One holder serves both worm drives of a camera head, 240 a year. On the worm's axis z, in mm from the mesh, it takes a NEMA 17 motor with its face at −46, a 6 × 15 × 5 bearing from −16.5 to −21.5, an 8 × 16 × 5 bearing from 16.5 to 21.5, and an M18 × 1 adjusting ring behind that. Thrust reaches 275 N. The 42.5 mm wheel turns 26.44 from the axis, above it (tilt) or beside it at x −26.44 (pan), where wheel and encoder ring also pass the mounting level. The seat is 22.56 below the axis, 0.5 of it for a shim, with M4 threads at (x, z) = (16.5, 10) and (−14, −31). Tilt has 4 mm dowels at (16.5, 23) and (16.5, −31). Pan has only the first; a screw at z −43 swings the holder about it into mesh.

Motor and bearings must share one line, so the holder is one block milled from 6061, with both bearing seats bored from the far end in one set-up. The bore therefore only widens that way: 13, 15, 16, then M18. The step from 15 to 13 mm takes the thrust toward the motor, and the adjusting ring takes it the other way. At the near post's root, 275 N × 19 mm on a 24 × 7 mm section gives about 27 MPa.

The posts reach 12 mm from the axis, both upward and sideways. The wheel then clears them by about 0.7 mm in either position. A round bite of 21.5 mm radius in the 3.5 mm foot lets the pan wheel and encoder ring pass.

A round hole and a slot fit the two dowels. The screw holes are 4.8 mm, which leaves room to swing on one dowel. The adjusting screw acts 66 mm from that dowel and the mesh lies 23 mm from it, so the mesh moves a third as far as the screw.

The model, in FreeCAD:

```python
"""Worm carrier. z is the worm's axis, with the motor at -z; it stands on its foot at -y."""

import math
import FreeCAD as App
import Part
from FreeCAD import Vector

NEAR_BEARING = (6, 15, 5)
FAR_BEARING = (8, 16, 5)
MODULE = 0.8
TEETH = 50
WORM_PITCH_D = 12.8
WORM_SHOULDER = 16.5
LEAD_ANGLE = math.degrees(math.asin(MODULE / WORM_PITCH_D))
WORM_LEAD = math.pi * MODULE / math.cos(math.radians(LEAD_ANGLE))
GEAR_R = TEETH * WORM_LEAD / math.tau
WORM_CENTRES = WORM_PITCH_D / 2 + GEAR_R
CARRIER_W, CARRIER_FOOT, CARRIER_POST, CARRIER_FLANGE = 42, 3.5, 12, 6
SHIM_T = 0.5  # gauged at assembly, from 0.3 to 0.7 in steps of 0.05: it sets the tilt's backlash to 0.03 to 0.07, and the pan worm into its wheel's throat
CARRIER_MOTOR, CARRIER_NEAR, CARRIER_FAR = 46, 23.5, 31  # from the mesh to the motor's face, and to the back of each post
CARRIER_SCREWS = [(16.5, 10), (-14, -31)]
CARRIER_PINS = [(16.5, 23), (16.5, -31)]
PIN_D = 4
RING_ROOM = 21.5
LOCK_RING_D, LOCK_RING_PITCH, LOCK_RING_THREAD = 18, 1, 6
STEPPER_PITCH = 31
STEPPER_PILOT = 22
HEAD_Z = 456
TILT_Z = 512
HEAD_FLOOR = 7
CLEAR = {3: 3.4, 4: 4.5, 5: 5.5, 6: 6.6, 8: 9}
SIDES = (-1, 1)


def grid(w, h, x=0, y=0):
    return [(x + sx * w / 2, y + sy * h / 2) for sx in SIDES for sy in SIDES]


WORM_SEATS = WORM_SHOULDER + FAR_BEARING[2]  # to the back of each bearing
CARRIER_H = TILT_Z - HEAD_Z - HEAD_FLOOR - SHIM_T - WORM_CENTRES
CARRIER_POSTS = [(-CARRIER_NEAR, -WORM_SHOULDER), (WORM_SHOULDER, CARRIER_FAR)]
NEAR_BORE, SEAT_LEAD, PIN_SLOT = NEAR_BEARING[1] - 2, 0.3, (PIN_D + 2, PIN_D + 0.02)
LOCK_RING_CORE, LOCK_RING_TAP = LOCK_RING_D - LOCK_RING_PITCH, LOCK_RING_THREAD + 1.5 * LOCK_RING_PITCH
LOCK_RING_DRILL = LOCK_RING_TAP + 1.5 * LOCK_RING_PITCH
# the half section of the bore as (radius, z)
CARRIER_BORE = [
    (0, -CARRIER_NEAR),
    (NEAR_BORE / 2, -CARRIER_NEAR),
    (NEAR_BORE / 2, -WORM_SEATS),
    (NEAR_BEARING[1] / 2, -WORM_SEATS),
    (NEAR_BEARING[1] / 2, -WORM_SHOULDER - SEAT_LEAD),
    (NEAR_BEARING[1] / 2 + SEAT_LEAD, -WORM_SHOULDER),
    (FAR_BEARING[1] / 2, -WORM_SHOULDER),
    (FAR_BEARING[1] / 2, CARRIER_FAR - LOCK_RING_DRILL - SEAT_LEAD),
    (LOCK_RING_CORE / 2, CARRIER_FAR - LOCK_RING_DRILL),
    (LOCK_RING_CORE / 2, CARRIER_FAR - LOCK_RING_TAP),
    (LOCK_RING_D / 2, CARRIER_FAR - LOCK_RING_TAP),
    (LOCK_RING_D / 2, CARRIER_FAR),
    (0, CARRIER_FAR),
]
UP = Vector(0, 1, 0)


def foot_hole(point, d):
    x, z = point
    return Part.makeCylinder(d / 2, CARRIER_FOOT, Vector(x, -CARRIER_H, z), UP)


def flange_hole(point, d):
    x, y = point
    return Part.makeCylinder(d / 2, CARRIER_FLANGE, Vector(x, y, -CARRIER_MOTOR))


def foot_slot(point, length, width):
    x, z = point
    r, s = width / 2, (length - width) / 2
    a = Vector(x - r, -CARRIER_H, z - s)
    b = Vector(x - r, -CARRIER_H, z + s)
    c = Vector(x + r, -CARRIER_H, z + s)
    d = Vector(x + r, -CARRIER_H, z - s)
    wire = Part.Wire([
        Part.LineSegment(a, b).toShape(),
        Part.Arc(b, Vector(x, -CARRIER_H, z + s + r), c).toShape(),
        Part.LineSegment(c, d).toShape(),
        Part.Arc(d, Vector(x, -CARRIER_H, z - s - r), a).toShape(),
    ])
    return Part.Face(wire).extrude(UP * CARRIER_FOOT)


def carrier_foot():
    foot = Part.makeBox(CARRIER_W, CARRIER_FOOT, CARRIER_MOTOR + CARRIER_FAR,
                        Vector(-CARRIER_W / 2, -CARRIER_H, -CARRIER_MOTOR))
    # clears the encoder ring, and the wheel on its way in
    return foot.cut(foot_hole((-WORM_CENTRES, 0), 2 * RING_ROOM))


foot = carrier_foot().cut(foot_slot(CARRIER_PINS[1], *PIN_SLOT))  # a slot for the second dowel
flange = Part.makeBox(CARRIER_W, CARRIER_H + CARRIER_W / 2, CARRIER_FLANGE,
                      Vector(-CARRIER_W / 2, -CARRIER_H, -CARRIER_MOTOR))
posts = [Part.makeBox(2 * CARRIER_POST, CARRIER_H + CARRIER_POST, end - start,
                      Vector(-CARRIER_POST, -CARRIER_H, start))
         for start, end in CARRIER_POSTS]
carrier = foot.multiFuse([flange] + posts).removeSplitter()

section = [Vector(r, 0, z) for r, z in CARRIER_BORE]
bore = Part.Face(Part.makePolygon(section + section[:1])).revolve(Vector(0, 0, 0), Vector(0, 0, 1), 360)
carrier = carrier.cut(bore)

holes = [flange_hole((0, 0), STEPPER_PILOT + 0.05)]
holes += [flange_hole(p, CLEAR[3]) for p in grid(STEPPER_PITCH, STEPPER_PITCH)]
holes += [foot_hole(p, CLEAR[4] + 0.3) for p in CARRIER_SCREWS]
holes.append(foot_hole(CARRIER_PINS[0], PIN_D))
for hole in holes:
    carrier = carrier.cut(hole)

result = carrier.removeSplitter()
Part.show(result)
```
